The body of a tilting rotary table carries a 150 mm platter and its worm drive, and swings from level to upright between two cheeks.

Millimetres from the platter's axis, at tilt-axis height; x runs along the tilt axis.
- Cheeks: inner faces at x = ±89, 18 thick, 28 bores at y = -30. The one at +x is screwed on after the body is in. A keyed cap outside each pulls it against the body with up to 22.5 kN.
- Platter: underside at z = 23. Its 35.98 spindle ends at z = -15.5, with a 50 retaining plate below.
- Worm wheel: a cup under the platter, 115 across, 96 inside, down to z = -6.5.
- Worm sleeve: 30 across, along x at y = 65.25, z = -5.1, entering from x = 88.
- Clamps: two M8 screws at radius 82, at -45 and 135 degrees from x.
- Base: a trough of 52 radius about the tilt axis, for the body's front to swing through.
- Loads: 500 N anywhere on the face, 80 N m about the tilt axis.
- Chips and coolant; oil once a shift.
- 1,000 yearly.

One stiff housing has to hold three axes true to each other: tilt, platter and worm. I sand cast it in grey iron with both trunnions in one piece, then machine it and grind the bearing faces. The mould parts through the tilt axis, so the trunnions draw cleanly with 1 degree of draft.

The platter lies on a land that reaches out to about 73 mm radius, so a cut at the rim presses down almost directly over it. The spindle's bearing stands up inside the wheel's cup. That gives it 24 mm of length without a deeper body. The room round the wheel has a radius of 60.5 mm, 3 mm clear of the teeth, and is closed to chips.

Each trunnion ends 0.5 mm inside its cheek, so the cap presses on the cheek. A 16 mm slot keys the cap. The M10 lock thread starts 2 mm behind the shoulder, so its pull doesn't stretch the trunnion.

The front face leans back 8 degrees below the tilt axis. Its lower edge then swings past the base with about 3 mm to spare.

The part in CadQuery (millimetres):

```python
"""Body."""

import cadquery as cq
from math import cos, radians, sin, sqrt, tan

DRAFT = 1
PLAY = 0.04
RELIEF_W = 2
RELIEF_DEPTH = 0.4
BREAK = 0.5
BASE_HALF = 89
CHEEK_T = 18
CHEEK_OUT = BASE_HALF + CHEEK_T
PIVOT_Y = -30
BOTTOM, PARTING, DECK, LAND = -25, 0, 20, 23
BODY_HALF, FRONT, FRONT_HALF, FRONT_LEAN, REAR = 76.5, -75.5, 54, 8, 102
FLANGE_Y, FLANGE_TOP, FLANGE_SCOOP = 85.5, 36, 93
BOSS_Y0, BOSS_Y1, BOSS_X, BOSS_KNEE, BOSS_BEVEL = 34, 88, 88, 10, 8
RECESS_L, RECESS_W, RECESS_Z, RECESS_FLOOR = 58, 12, -3, -66
LAND_R, CAVITY_R, CAVITY_FLOOR, HUB_R, HUB_TOP = 74.5, 60.5, -13, 30, 8
OIL_RING_R, OIL_RING_W, OIL_RING_H, GUTTER_W, GUTTER_H = 67, 3.2, 1, 4.8, 2
THRUST_Z, THRUST_D = -16, 54
TRUNNION_BOSS_D, SHOULDER_X = 44, BASE_HALF - PLAY / 2
TRUNNION_D = 28
TRUNNION_END = CHEEK_OUT - 0.5
LOCK_THREAD_X = 87
LOCK_TAP = 18
SCALE_X = 80
SCALE_BORE = 38
SCALE_PLAY = 0.1
TONGUE_W = 16
TONGUE_L = 4
CLAMP_ANGLES, CLAMP_R, PAD_W = (-45, 135), 82, 27
BLOCK_R = 90
CLAMP_SCREW_D = 8
CLAMP_TAP = 16
POINTER_ANGLE = 35
POINTER_R = 75.5
POINTER_W = 11.5
POINTER_L = 23
POINTER_SCREWS = [(POINTER_R + 6, side * 8) for side in (-1, 1)]
OILER_AT = (56, 60)
OILER_D = 6
OILER_SEAT = 8
OILWAY_D = 3
LOCK_AT = (67, 64)
FACE_OILER_R = 22.5
SPINDLE_D = 36
MODULE = 1.25
TEETH = 90
WORM_PITCH_D = 15
WORM_Z = -2.5
CENTRES = (MODULE * TEETH + WORM_PITCH_D) / 2
SLEEVE_X = 30
SLEEVE_D = 30
THROW = 3
SWING = 60
STOP_X = 44
ROOM_D = 27
ROOM_END = -19
THRUST_RIM_D = 34
THRUST_RIM_L = 4
SLEEVE_Y, SLEEVE_Z = CENTRES + THROW * sin(radians(SWING / 2)), WORM_Z - THROW * cos(radians(SWING / 2))
RING_SCREWS = (20, 4, 45)
GAP = 0.5
TAP_DRILL = {2: 1.6, 3: 2.5, 4: 3.3, 5: 4.2, 6: 5, 8: 6.8, 10: 8.5}


def polar(radius, angle):
    return radius * cos(radians(angle)), radius * sin(radians(angle))


def level(z):
    return cq.Workplane("XY", origin=(0, 0, z))


def drilled(part, places, d, depth, point=True):
    """Blind holes down the z axis of each place."""
    tip = depth + d / 2 / tan(radians(59)) * point
    drill = (
        cq.Workplane("XZ")
        .polyline([(0, 1), (0, -tip), (d / 2, -depth), (d / 2, 1)])
        .close()
        .revolve(360, (0, 0, 0), (0, 1, 0))
        .val()
    )
    return part.cut(places.eachpoint(lambda loc: drill.moved(loc), True))


def tapped(part, places, d, depth):
    """Blind threads; the tap drill goes half a diameter deeper."""
    part = drilled(part, places, TAP_DRILL[d], depth + d / 2)
    return drilled(part, places, d, depth, point=False)


def deck_outline(z, inset):
    """All but the rear flange, which is scooped out round the Z axis."""
    x, y, r = 1.5 * BODY_HALF - inset, FLANGE_Y - inset, FLANGE_SCOOP - inset
    low = FLANGE_Y - 2 * REAR + inset
    scoop = sqrt(r**2 - y**2)
    return (
        level(z)
        .moveTo(x, low)
        .lineTo(x, y)
        .lineTo(scoop, y)
        .threePointArc((0, r), (-scoop, y))
        .lineTo(-x, y)
        .lineTo(-x, low)
        .close()
        .val()
    )


def trunnion(rim):
    """Boss and journal along X, with relief, lead-in and the slot for the cap's tongue."""
    boss, journal = TRUNNION_BOSS_D / 2, (TRUNNION_D - PLAY) / 2
    root = journal - RELIEF_DEPTH
    outline = [
        (BODY_HALF - 6, 0),
        (BODY_HALF - 6, boss - 5),
        (BODY_HALF - 1, boss),
        *rim,
        (SHOULDER_X, root),
        (SHOULDER_X + RELIEF_W, root),
        (SHOULDER_X + RELIEF_W, journal),
        (TRUNNION_END - 1, journal),
        (TRUNNION_END, journal - 1),
        (TRUNNION_END, 0),
    ]
    slot = cq.Workplane("XY", origin=(TRUNNION_END - TONGUE_L / 2, PIVOT_Y, 0)).box(TONGUE_L, 2 * TRUNNION_D, TONGUE_W)
    return (
        cq.Workplane("XY", origin=(0, PIVOT_Y, 0))
        .polyline(outline)
        .close()
        .revolve(360, (0, 0, 0), (1, 0, 0))
        .cut(slot)
    )


def body_casting():
    """The body's outside at finished size; the pattern adds stock on the faces to be machined."""
    corner = FRONT + BODY_HALF - FRONT_HALF
    half = [(FRONT_HALF, FRONT), (BODY_HALF, corner), (BODY_HALF, REAR)]
    plan = cq.Sketch().polygon([*half, *[(-x, y) for x, y in half[::-1]], half[0]]).vertices().fillet(3)
    upper = level(PARTING).placeSketch(plan).extrude(FLANGE_TOP - PARTING, taper=DRAFT)
    lower = level(PARTING).placeSketch(plan).extrude(PARTING - BOTTOM, taper=DRAFT).mirror("XY", (0, 0, PARTING))

    # all but the rear flange
    inset = (FLANGE_TOP + 1 - DECK) * tan(radians(2 * DRAFT))
    deck = cq.Workplane(obj=cq.Solid.makeLoft([deck_outline(DECK, inset), deck_outline(FLANGE_TOP + 1, 0)]))
    deck = deck.faces("<Z").edges().fillet(3)
    casting = upper.union(lower).cut(deck)

    crests = sorted(casting.faces("|Z").vals(), key=lambda f: f.Center().z)[1:]
    edges = [e for e in crests[0].Edges() if e.Center().y < FLANGE_Y - 4] + crests[1].Edges()
    casting = casting.newObject(edges).fillet(1.5)

    lean = 40 * tan(radians(FRONT_LEAN))
    casting = casting.cut(
        cq.Workplane("YZ")
        .polyline([(FRONT + lean, PARTING - 40), (FRONT - lean, PARTING + 40), (FRONT - 40, PARTING + 40), (FRONT - 40, PARTING - 40)])
        .close()
        .extrude(BODY_HALF, both=True)
    )

    # worm boss
    slope = tan(radians(DRAFT))
    flank = [((PARTING - BOTTOM) * slope, BOTTOM), (0, PARTING), ((BOSS_KNEE - PARTING) * slope, BOSS_KNEE), (BOSS_BEVEL, DECK)]
    outline = [(BOSS_Y1 - y, z) for y, z in flank] + [(BOSS_Y0 + y, z) for y, z in flank[::-1]]
    end = (
        cq.Sketch()
        .polygon([*outline, outline[0]])
        .vertices(cq.selectors.BoxSelector((BOSS_Y0 - 1, BOSS_KNEE - 1, -1), (BOSS_Y1 + 1, DECK + 1, 1)))
        .fillet(3)
    )
    casting = casting.union(
        cq.Workplane("YZ", origin=(BODY_HALF - 5, 0, 0)).placeSketch(end).extrude(BOSS_X - BODY_HALF + 5)
    )

    boss, seat = TRUNNION_BOSS_D / 2, (SCALE_BORE - SCALE_PLAY) / 2
    right = trunnion([(SCALE_X - BREAK, boss), (SCALE_X, boss - BREAK), (SCALE_X, seat), (SHOULDER_X, seat)])  # seat of the tilt scale
    left = trunnion([(SHOULDER_X - BREAK, boss), (SHOULDER_X, boss - BREAK)]).mirror("YZ")
    casting = casting.union(right).union(left)

    # land, and pads for the clamps and the pointer
    casting = casting.union(
        cq.Workplane(obj=cq.Solid.makeCone(LAND_R, LAND_R - (LAND - DECK) / 3, LAND - DECK, pnt=cq.Vector(0, 0, DECK)))
    )
    for angle, reach, width in [(a, BLOCK_R + 1, PAD_W) for a in CLAMP_ANGLES] + [(POINTER_ANGLE, POINTER_R + POINTER_W, POINTER_L)]:
        casting = casting.union(
            level(DECK - 3)
            .moveTo((OIL_RING_R + reach) / 2, 0)
            .rect(reach - OIL_RING_R, width)
            .extrude(LAND - DECK + 3, taper=3)
            .rotate((0, 0, 0), (0, 0, 1), angle)
        )
    return casting


def wheel_room(top):
    """The cored room for the worm wheel, round the spindle's hub"""
    ring = (
        cq.Sketch()
        .polygon([(0, HUB_TOP), (HUB_R, HUB_TOP), (HUB_R + 1, CAVITY_FLOOR), (CAVITY_R, CAVITY_FLOOR), (CAVITY_R + (top - CAVITY_FLOOR) / 30, top), (0, top), (0, HUB_TOP)])
        .vertices(cq.selectors.BoxSelector((1, CAVITY_FLOOR - 1, -1), (CAVITY_R + 1, HUB_TOP + 1, 1)))
        .fillet(3)
    )
    return cq.Workplane("XZ").placeSketch(ring).revolve(360, (0, 0, 0), (0, 1, 0))


CLAMPS = level(LAND).pushPoints([polar(CLAMP_R, a) for a in CLAMP_ANGLES])
POINTER_HOLES = level(LAND).transformed(rotate=(0, 0, POINTER_ANGLE)).pushPoints(POINTER_SCREWS)
MOUTH = cq.Workplane("YZ", origin=(BOSS_X, SLEEVE_Y, SLEEVE_Z))
RING_HOLES = MOUTH.polarArray(RING_SCREWS[0], RING_SCREWS[2], 360, RING_SCREWS[1])
FROM_REAR = cq.Workplane("ZX", origin=(STOP_X, REAR, SLEEVE_Z))
WORM_OILER = cq.Workplane("ZX", origin=(0, REAR, WORM_Z))  # drips onto the worm

body = (
    body_casting()
    .cut(wheel_room(LAND))  # packed with grease
    .cut(level(BOTTOM).circle(SPINDLE_D / 2).extrude(LAND - BOTTOM))
    .cut(level(LAND).circle(OIL_RING_R + OIL_RING_W / 2).circle(OIL_RING_R - OIL_RING_W / 2).extrude(-OIL_RING_H))
    # gutter that leads the face oiler's oil to the journal
    .cut(level(HUB_TOP).circle(FACE_OILER_R + GUTTER_W / 2).circle(FACE_OILER_R - GUTTER_W / 2).extrude(-GUTTER_H))
    .cut(level(HUB_TOP).rect(GUTTER_W, 2 * FACE_OILER_R).extrude(-GUTTER_H))
    .cut(level(THRUST_Z).circle(THRUST_D / 2).extrude(-20))
    .cut(cq.Workplane("XZ", origin=(0, RECESS_FLOOR, RECESS_Z)).slot2D(RECESS_L, RECESS_W).extrude(20))
)

for plane in ("YZ", "ZY"):
    pivot = cq.Workplane(plane, origin=(0, PIVOT_Y, 0))
    body = drilled(body, pivot.workplane(offset=TRUNNION_END), 11, TRUNNION_END - LOCK_THREAD_X, point=False)
    body = tapped(body, pivot.workplane(offset=LOCK_THREAD_X), 10, LOCK_TAP)  # behind the shoulder, so that the locks put no tension on the journals

bottom = body.faces("<Z").edges().vals()
land = max(body.faces("|Z").filter(lambda f: abs(f.Center().z - LAND) < 0.01).vals(), key=lambda f: f.Area())
boss = body.faces("|X").filter(lambda f: abs(f.Center().x - BOSS_X) < 0.01).edges().vals()
recess = body.edges(
    cq.selectors.BoxSelector((-RECESS_L / 2, FRONT - 1, RECESS_Z - RECESS_W), (RECESS_L / 2, FRONT + 2, RECESS_Z + RECESS_W))
).vals()
body = body.newObject(bottom + land.outerWire().Edges() + boss + recess).chamfer(BREAK)

body = drilled(body, MOUTH, ROOM_D, BOSS_X - ROOM_END, point=False)
body = drilled(body, MOUTH, SLEEVE_D, BOSS_X - SLEEVE_X + 2, point=False)
body = drilled(body, MOUTH, THRUST_RIM_D + GAP, THRUST_RIM_L, point=False)
body = tapped(body, RING_HOLES, 3, 9)
body = drilled(body, WORM_OILER, OILER_D, OILER_SEAT)
body = drilled(body, WORM_OILER, OILWAY_D, REAR - SLEEVE_Y)
body = drilled(body, FROM_REAR, 8, REAR - SLEEVE_Y - 10, point=False)
body = drilled(body, level(DECK).pushPoints([LOCK_AT]), 6, DECK - SLEEVE_Z, point=False)
body = drilled(body, level(DECK).pushPoints([OILER_AT]), OILER_D, DECK - SLEEVE_Z, point=False)
body = tapped(body, CLAMPS, CLAMP_SCREW_D, CLAMP_TAP)
body = tapped(body, POINTER_HOLES, 2, 5)

result = body
```
